This part closes the output end of a gear reducer, centres it on the machine, and holds the front bearing and shaft seal. z = 0 is the housing's mounting face, positive into the housing.

The machine has a 110 H7 recess, 8 mm deep. The housing offers an M105 × 1.5 thread 12 mm deep, then a ground 100 H5 bore from z = 15 to 34.5. The bearing's outer ring is 80 mm across and 19 mm wide, its back at z = 2.5, with a shim of nominally 1 mm in front of it. The seal is 40 × 62 × 7, its air side at z = −7. A carrier 88 mm across turns behind z = 27.25, on a 40 mm shaft.

Loads are 8.9 kN radial on the bearing and 3.9 kN of thrust outward. Grease must stay in and coolant out. It is tightened from the front. Make 1,500 a year.

Pilot, bearing seat and centring spigot must share one axis, so all are turned in one chucking from C45 bar. Nickel plating protects the exposed face.

A thread this large centres poorly. It only pulls the shoulder against the mounting face; behind it a 99.985 mm spigot does the centring in the ground bore. An O-ring groove in that spigot keeps the thread outside the grease.

The pilot is 109.98 mm and 7 mm high, 1 mm short of the recess floor. The bearing seat starts at z = 1.5, which leaves the shim its 1 mm. A lip with a 56 mm bore separates it from the seal's seat. The cover ends at z = 26, 1.25 mm clear of the turning carrier. Four 6 mm blind holes on a 90 mm circle take a pin spanner and need no room outside the pilot.

The part in FreeCAD (millimetres):

```python
"""Front cover."""

import math

import FreeCAD as App
import Part
from FreeCAD import Vector

LEAD = 0.5  # lead-in of bores, spigots and journals
SEAL_LEAD, SEAL_FLARE = 1.2, 0.9  # 20 degree lead-in for rubber: its length, and the diameter that it adds
REGISTER_PLAY = 0.015  # IT6 spigot in the housing's ground H5 bore
DRILL_POINT = 118
TAPER_40_80 = dict(bore=40, outer=80, corner=1.5, roller=9.4, rollers=17, angle=13.856, lean=11.992, reach=144.387)
FRONT_BEARING = dict(TAPER_40_80, width=24.75, inner_w=23, outer_w=19, apex=-128.676)  # 32208, C 74.8 kN
OUTPUT_SEAL = dict(bore=40, outer=62, width=7)  # DIN 3760 AS
O_GROOVE_W, O_GROOVE_DEPTH = 2, 1.15  # for an O-ring 97 x 1.5; depth from the bore that it seals: squeezes the 1.5 cord by 23%
FRONT_THREAD = 105
FRONT_THREAD_L = 12
RUN_OUT_W = 3  # grooves at the ends of threads and of ground bores
CHAMBER_D = 100
PILOT_D, PILOT_H, PILOT_UNDER = 110, 7, 0.02  # machine pilot 110 h7
OUTPUT_SEAL_Z = OUTPUT_SEAL["width"] - PILOT_H  # floor of the seal's seat
SEAL_STOP_D, FRONT_SEAT_Z, FRONT_COVER_L = 56, 1.5, 26
FRONT_NECK_D, FRONT_THREAD_END, FRONT_THREAD_LEAD = 102.7, FRONT_THREAD_L - 0.5, 1
FRONT_O_GROOVE_Z = 18
SPANNER_HOLE_D, SPANNER_HOLE_L, SPANNER_PCD = 6, 5, 90  # four, for the pin spanner: 200 N m, with thread locker
CORNER_ANGLE = 45


def point_length(d, angle=DRILL_POINT):
    return d / 2 / math.tan(math.radians(angle / 2))


def broken_corner(corners, k):
    """The points that stand for corner k: itself, or the two ends of its chamfer."""
    d, z, *size = corners[k]
    corner = Vector(d / 2, 0, z)
    if not size:
        return [corner]
    sides = [Vector((other[0] - d) / 2, 0, other[1] - z).normalize() * size[0] for other in (corners[k - 1], corners[(k + 1) % len(corners)])]
    return [corner + side for side in sides]


def half_section(*corners):
    """Half the section of a turned piece, from corners (diameter, z) or (diameter, z, chamfer)."""
    points = [p for k in range(len(corners)) for p in broken_corner(corners, k)]
    return Part.Face(Part.makePolygon(points + points[:1]))


def groove(d, floor_d, z_from, z_to):
    """Corners of a square groove in a face of diameter d."""
    return [(d, z_from), (floor_d, z_from), (floor_d, z_to), (d, z_to)]


def blind_hole(d, depth, mouth, direction):
    """A drilled hole with its point, from its mouth inwards."""
    bore = Part.makeCylinder(d / 2, depth, mouth, direction)
    point = Part.makeCone(d / 2, 0, point_length(d), mouth + direction * depth, direction)
    return bore.fuse(point)


pilot_d, spigot_d, seal_d, seat_d = PILOT_D - PILOT_UNDER, CHAMBER_D - REGISTER_PLAY, OUTPUT_SEAL["outer"], FRONT_BEARING["outer"]
section = half_section(
    (pilot_d, -PILOT_H, LEAD), (pilot_d, 0), *groove(FRONT_THREAD, FRONT_NECK_D, 0, RUN_OUT_W)[1:], (FRONT_THREAD, FRONT_THREAD_END, FRONT_THREAD_LEAD),
    (spigot_d, FRONT_THREAD_END), *groove(spigot_d, CHAMBER_D - 2 * O_GROOVE_DEPTH, FRONT_O_GROOVE_Z, FRONT_O_GROOVE_Z + O_GROOVE_W), (spigot_d, FRONT_COVER_L, LEAD),
    (seat_d, FRONT_COVER_L, LEAD), (seat_d, FRONT_SEAT_Z), (SEAL_STOP_D, FRONT_SEAT_Z),
    (SEAL_STOP_D, OUTPUT_SEAL_Z), (seal_d, OUTPUT_SEAL_Z), (seal_d, SEAL_LEAD - PILOT_H), (seal_d + SEAL_FLARE, -PILOT_H))
cover = section.revolve(Vector(0, 0, 0), Vector(0, 0, 1), 360)
for k in range(4):
    angle = math.radians(CORNER_ANGLE + 90 * k)
    mouth = Vector(SPANNER_PCD / 2 * math.cos(angle), SPANNER_PCD / 2 * math.sin(angle), -PILOT_H)
    cover = cover.cut(blind_hole(SPANNER_HOLE_D, SPANNER_HOLE_L, mouth, Vector(0, 0, 1)))

result = cover
Part.show(result)
```
